Four of these on each inspection robot end the swing of its wheel rockers; that makes 480 a year. Each holds a rubber buffer, 30 mm across and 10 mm thick, with an M6 stud 15 mm long.

Take the stud's axis as datum. It runs parallel to the hull's flat steel side, 45 mm out from it. The rocker's edge, 15 mm thick, strikes the buffer parallel to this axis, with its middle 2.5 mm farther from the hull. A tyre's inner side runs 61 mm from the hull, so nothing may reach that far.

Worst load: one wheel carries half of a 310 kg robot, 1,520 N, and at the end of its swing stands 278 mm out from the rocker's pivot. The buffer acts at 150 mm, so it takes 2.8 kN. The place is wet and dirty.

The lug is a short cantilever: 2.8 kN at 47.5 mm from the hull, the middle of the rocker's edge, gives 133 N m at its root. A plate 36 mm wide and 15 mm thick has a section modulus of 1,350 mm³, so it sees about 99 MPa. S355 yields at 355, which leaves room for a knock.

The thickness also gives the M6 stud its full 15 mm of thread, with no nut behind. The width backs the 30 mm buffer from side to side. The plate ends 14 mm beyond the stud, 59 mm from the hull and 2 mm short of the tyre's plane, with 10 mm corners.

Its outline is laser-cut; the hole, too small for a laser in 15 mm plate, is drilled 5 mm and tapped M6. The straight edge is welded to the hull's side, and the lug is painted with the hull.

CAD program (CadQuery, mm):

```python
"""Stop lug. About the buffer's stud."""

import cadquery as cq

HULL_Y = 170
BUFFER_Y = 215
LUG = (36, 59)
LUG_T = 15

lug = (
    cq.Workplane("XY", origin=(0, HULL_Y - BUFFER_Y, 0))
    .box(*LUG, LUG_T, centered=(True, False, False))
    .edges("|Z")
    .edges(">Y")
    .fillet(10)
    .faces(">Z")
    .workplane(origin=(0, 0, 0))
    .hole(6)
)

result = lug
```
